Two thumb levers work a wired vehicle from a hand-held box; this piece is the upper front of that box and carries them. Axes in mm: x from the middle, y rearward from the face, z up from the foot.

- Levers: 11.6 wide, with stems 4.8 high, at x ±13.3, rocking 20 degrees each way on one 3 mm pin, 45 long, at y 2, z 99. The piece must stop them at full throw.
- Centring springs: 5 across, 10.4 long, upright at y 8, each in a window of its lever's fan, a web 2 thick behind the pin. Each presses with 7 N at both ends.
- Rear half: meets at y 18.5 with a 1.5 lip inside the rim. 3 mm screws come from behind at x ±29.5, z 99, their seats ending at y 20. Two towers on it, at x ±21.75, reach forward to y 3.5 and keep the lever pin in.
- Switch plate: front edge at y 12.5, x 0; it needs a stop.
- Battery cover: meets at z 76.7. Two tongues at x ±8, 6 wide, rise 11.5 behind the face with 0.7 barbs, and must snap in.
- Limits: x ±42, z 140.
- 30,000 a year.

Levers, pin and springs should all drop in from behind while the shell lies on its face, so every seat opens to the rear. That also lets one ABS injection moulding form them without slides.

The pin lies in slots 3.08 mm wide, cut across cheeks on both sides of each lever. Posts on the same cheeks catch the ends of the spring. The lever moves one end of the spring off its posts, whichever way it goes, and 7 N brings it back.

The face rises 4.4 mm in a rounded housing round the levers. Its slots are 12.6 mm wide, 0.5 mm clear of the lever on each side, and 9.8 mm high, so that the stem meets the edge at 20 degrees.

Screw bosses run back to y 20, and two ribs stop the switch plate. Each cover barb runs free in a groove for 5 mm, then rides over a ridge into a recess. A lip behind the seam supports the cover's edge under the thumb. The ears have six grooves each.

The part in CadQuery (millimetres):

```python
"""Head shell."""

import math
import cadquery as cq

DRAFT, ROUND_DRAFT = 0.6, 1
LEAN, ROUND_LEAN = math.tan(math.radians(DRAFT)), math.tan(math.radians(ROUND_DRAFT))
SIDES = (1, -1)
PILOT_D = 2.5
RUN = 0.2  # gap on each side of a lever's fan, between the posts
SHAFT_D = 3
POST_D = 6
BOX_H, BOX_DEPTH, BOX_SEAM, BOX_T = 123.8, 36, 18.5, 2.2
BOX_DRAFT, BACK_DROP = 1, 3.4
TOP_FALL = BACK_DROP / BOX_DEPTH
SEAM_TOP = BOX_H - BOX_SEAM * TOP_FALL
TOP_T = 1.8  # the top wall at the seam and behind it
BOX_X, PANEL_X, FACET_DEEP, SHOULDER_DROP, FOOT_RISE = 31.3, 17, 7.5, 3, 2.4
CHANNEL_X, CHANNEL_H = 8.1, 2
COVER_Z = 76.7
HEAD_Z, HEAD_HALF = 99, 16
EAR_X, EAR_HALF, EAR_FRONT, EAR_BACK = 37.7, 11, 3, 26
EAR_GROOVES, EAR_PITCH, EAR_GROOVE_FROM, EAR_GROOVE_TO = 6, 3.15, 32.3, 13
DOME_X, DOME_R, DOME_H, DOME_FLAT = 15, 14.5, 4.4, 5
GROOVE_X, GROOVE_W, GROOVE_DEEP = 16.2, 1.2, 0.5
LAP = 1.5
BOX_SCREW_X = 29.5
BOSS_END = 20
TONGUE_X = 8
TONGUE_W = 6
TONGUE_L = 11.5
BARB = 0.7
KEEPER_W, KEEPER_L = 8, 2.5
BARB_FREE = 5
LEVER_X = 13.3
PIVOT_Y = 2
SLOT_W, SLOT_HALF = 12.6, 4.9
PIN_L = 45
FAN_T = 2
SPRING_AT = 6
SPRING_L = 10.4
BOARD_FROM = 10.5


def level(z):
    return cq.Workplane("XY", origin=(0, 0, z))


def upright(y):
    """The x-z plane at y; its normal points to -y."""
    return cq.Workplane("XZ", origin=(0, y, 0))


def mirrored(half):
    """A whole outline from its +x half."""
    return [*half, *((-x, y) for x, y in reversed(half))]


def corners(x0, x1, y0, y1):
    return [(x0, y0), (x1, y0), (x1, y1), (x0, y1)]


def outline(workplane, points, inset=0):
    """A closed polygon on a workplane, set in from its edges."""
    wire = cq.Wire.makePolygon([workplane.plane.toWorldCoords(p) for p in points], close=True)
    return wire.offset2D(-inset, "intersection")[0] if inset else wire


def rib(workplane, x0, x1, y0, y1, height):
    """A drafted block that stands on a plane, or hangs from it."""
    (x0, x1), (y0, y1), lean = sorted((x0, x1)), sorted((y0, y1)), abs(height) * LEAN
    return (
        workplane.polyline(corners(x0, x1, y0, y1)).close()
        .workplane(offset=height)
        .polyline(corners(x0 + lean, x1 - lean, y0 + lean, y1 - lean)).close()
        .loft(ruled=True)
    )


def turned(profile, x):
    """Revolves an (r, y) profile about the line along y at x, at the height of the head's middle."""
    return cq.Workplane("XY", origin=(x, 0, HEAD_Z)).polyline(profile).close().revolve(360, (0, 0), (0, 1))


def capsule(profile):
    """An (r, height) section swept round the lever housing's outline, on the face of the head."""
    shape = cq.Workplane()
    for s in SIDES:
        plane = cq.Plane((s * DOME_X, 0, HEAD_Z), (0, 0, s), (s, 0, 0))
        section = profile.moved(plane.location)
        shape = shape.union(cq.Workplane(plane).newObject([section]).toPending().revolve(180, (0, 0), (0, -1)))
        shape = shape.union(cq.Workplane(plane).newObject([section]).toPending().extrude(-2 * DOME_X))
    return shape


def dome(inset=0):
    """The raised lever housing: a flat crown, and an arc down to the face."""
    crown, foot = (DOME_FLAT - 0.1 * inset, DOME_H - inset), (DOME_R + 0.6 - 1.1 * inset, -0.8 - 0.5 * inset)
    section = (
        cq.Workplane()
        .moveTo(*crown)
        .radiusArc(foot, 15 - inset)
        .lineTo(foot[0] - 0.2, -1.5 - inset)
        .lineTo(0, -1.5 - inset)
        .lineTo(0, crown[1])
        .close()
    )
    return capsule(section.val())


def box_body(inset=0):
    """The front half of the control box as a solid, or the room that lies inset inside it."""
    back, reach = BOX_DEPTH - FACET_DEEP, BOX_SEAM + 1
    lean, sunk = reach * math.tan(math.radians(BOX_DRAFT)), inset * TOP_T / BOX_T
    # The top is one plane, and falls to the back; under it the head's room keeps its draft
    top, rise = SEAM_TOP + inset - sunk, 0 if inset else reach * TOP_FALL + lean
    grip = [(CHANNEL_X, CHANNEL_H), (CHANNEL_X, 0), (PANEL_X, 0), (BOX_X, FOOT_RISE), (BOX_X, top - SHOULDER_DROP), (PANEL_X, top)]
    grip_plan = [(PANEL_X, 0), (PANEL_X + 2 * (BOX_X - PANEL_X), 2 * FACET_DEEP), (PANEL_X + 2 * (BOX_X - PANEL_X), back - FACET_DEEP), (PANEL_X, BOX_DEPTH)]
    ears = [(BOX_X - 0.5, HEAD_Z - HEAD_HALF), (EAR_X, HEAD_Z - EAR_HALF), (EAR_X, HEAD_Z + EAR_HALF), (BOX_X - 0.5, HEAD_Z + HEAD_HALF)]
    ear_plan = [(PANEL_X, 0), (BOX_X, 1), (2 * EAR_X - BOX_X, 2 * EAR_FRONT - 1), (2 * EAR_X - BOX_X, 2 * EAR_BACK - back), (BOX_X, back)]
    body = cq.Workplane()
    for face, plan in ((grip, grip_plan), (ears, ear_plan)):
        far = [(x, z + rise * (z > HEAD_Z + HEAD_HALF)) for x, z in face]
        sections = [
            outline(upright(BOX_SEAM), mirrored(face), inset),
            outline(upright(BOX_SEAM - reach), mirrored(far), inset + lean),
        ]
        base = level(-1)
        column = base.newObject([outline(base, mirrored(plan), inset)]).toPending().extrude(BOX_H + 2)
        body = body.union(cq.Workplane(obj=cq.Solid.makeLoft(sections, True)).intersect(column))
    return body.union(dome(inset))


def lap_band(inset, depth):
    """The room inside the rim, set in from the outside, in front of the seam."""
    rim = box_body(inset).faces(">Y").wires().vals()
    return upright(BOX_SEAM).newObject(rim).toPending().extrude(depth)


def front_shell():
    """Head and cover before they are parted: a shell with a rebate for the rear shell's lip, and two long grooves."""
    shell = box_body().cut(box_body(BOX_T)).cut(lap_band(BOX_T / 2 - 0.05, LAP + 0.1))
    raised = dome().translate((0, GROOVE_DEEP, 0))
    for s in SIDES:
        groove = (
            level(-1)
            .polyline(corners(s * GROOVE_X - GROOVE_W / 2, s * GROOVE_X + GROOVE_W / 2, -10, GROOVE_DEEP))
            .close()
            .extrude(BOX_H + 2)
        )
        shell = shell.cut(groove.cut(raised))
    return shell


inside = -DOME_H
ribs = cq.Workplane()
for s in SIDES:
    x, seat = s * LEVER_X, SPRING_L / 2
    for e in SIDES:
        # Cheeks that carry the pivot pin, and the posts on which the centring spring ends
        ribs = ribs.union(rib(upright(inside), x + e * SLOT_W / 2, x + e * (SLOT_W / 2 + 1.4), HEAD_Z - seat - 1.4, HEAD_Z + seat + 1.4, inside - PIVOT_Y - 2.5))
        for up in SIDES:
            ribs = ribs.union(rib(upright(inside), x + e * (FAN_T / 2 + RUN), x + e * (SLOT_W / 2 + 1.4), HEAD_Z + up * (seat - 0.1), HEAD_Z + up * (seat + 1.4), inside - PIVOT_Y - SPRING_AT - 1.6))
    ribs = ribs.union(rib(upright(inside), s * (PIN_L / 2 + 0.2), s * (BOX_SCREW_X - 2), HEAD_Z - 0.8, HEAD_Z + 0.8, inside - PIVOT_Y - 2.5))
    boss_r = (POST_D + 0.4) / 2
    ribs = ribs.union(turned([(0, inside), (boss_r, inside), (boss_r - (BOSS_END - inside) * ROUND_LEAN, BOSS_END), (0, BOSS_END)], s * BOX_SCREW_X))
    # Stop for the switch plate
    ribs = ribs.union(rib(upright(inside), -0.75, 0.75, HEAD_Z + s * 6, HEAD_Z + s * 13, inside - PIVOT_Y - BOARD_FROM + 0.05))

slot_points = mirrored([(SHAFT_D / 2 + 0.04, -SHAFT_D / 2), (SHAFT_D / 2 + 0.12, 4)])
pin_slot = cq.Sketch().polygon([*slot_points, slot_points[0]]).vertices("<Y").fillet(SHAFT_D / 2)
ribs = ribs.cut(
    cq.Workplane(cq.Plane((-PIN_L / 2, PIVOT_Y, HEAD_Z), (0, 0, -1), (1, 0, 0)))
    .placeSketch(pin_slot)
    .extrude(PIN_L)
)
ribs = ribs.intersect(
    box_body(BOX_T / 2).union(
        upright(BOX_SEAM).polyline(corners(-EAR_X, EAR_X, COVER_Z, BOX_H)).close().extrude(-5)
    )
)

# All that lies above the seam between head and cover; the seam opens a little to the front
above = (
    cq.Workplane("YZ", origin=(-50, 0, 0))
    .polyline([(-20, COVER_Z + (BOX_SEAM + 20) * LEAN), (BOX_SEAM, COVER_Z), (BOX_SEAM, COVER_Z + 90), (-20, COVER_Z + 90)])
    .close()
    .extrude(100)
)
head = front_shell().intersect(above).union(ribs)
ring = cq.Workplane().polyline(corners(DOME_R - 0.2, DOME_R + 0.9, -0.4 - GROOVE_DEEP, 2)).close().val()
head = head.cut(capsule(ring).cut(dome()))

for s in SIDES:
    x = s * LEVER_X
    head = head.cut(
        upright(inside)
        .polyline(corners(x - SLOT_W / 2, x + SLOT_W / 2, HEAD_Z - SLOT_HALF, HEAD_Z + SLOT_HALF))
        .close()
        .extrude(-BOX_T - 0.8)
    )
    # A pilot hole with a chamfer at its mouth; it narrows, so that its core pin draws
    depth = BOSS_END - BOX_T - 1.5
    pilot = [
        (0, BOSS_END),
        (PILOT_D / 2 + 0.3, BOSS_END),
        (PILOT_D / 2, BOSS_END - 0.3),
        (PILOT_D / 2 - depth * LEAN * 1.15, BOSS_END - depth),
        (0, BOSS_END - depth),
    ]
    head = head.cut(turned(pilot, s * BOX_SCREW_X))
    for k in range(EAR_GROOVES):
        z = HEAD_Z + (k - (EAR_GROOVES - 1) / 2) * EAR_PITCH
        keep = [(s * BOX_X, 1.8), (s * (EAR_X - 1), EAR_FRONT + 0.5), (s * (EAR_X - 0.8), BOX_SEAM), (s * BOX_X, BOX_SEAM)]
        groove = rib(upright(0), s * EAR_GROOVE_FROM, s * (EAR_X + 2), z - 0.8, z + 0.8, -EAR_GROOVE_TO)
        head = head.cut(groove.cut(level(z - 1).polyline(keep).close().extrude(2)))
    # The cover's barb runs free in a groove, and then rides over a ridge into its recess
    x, z = s * TONGUE_X, COVER_Z + TONGUE_L
    for z0, z1 in ((COVER_Z - 1, COVER_Z + BARB_FREE), (z - 2.5, z + 0.2)):
        head = head.cut(
            upright(BOX_T)
            .polyline(corners(x - TONGUE_W / 2 - 0.3, x + TONGUE_W / 2 + 0.3, z0, z1))
            .close()
            .extrude(BARB + 0.1)
        )

# A lip behind the cover's top edge bears the thumb
lip = [(BOX_T, COVER_Z + 4), (BOX_T + 1.3, COVER_Z + 2), (BOX_T + 1.3, COVER_Z - KEEPER_L), (BOX_T + 0.3, COVER_Z - KEEPER_L), (BOX_T, COVER_Z - 1)]
head = head.union(cq.Workplane("YZ", origin=(-KEEPER_W / 2, 0, 0)).polyline(lip).close().extrude(KEEPER_W))

result = head
```
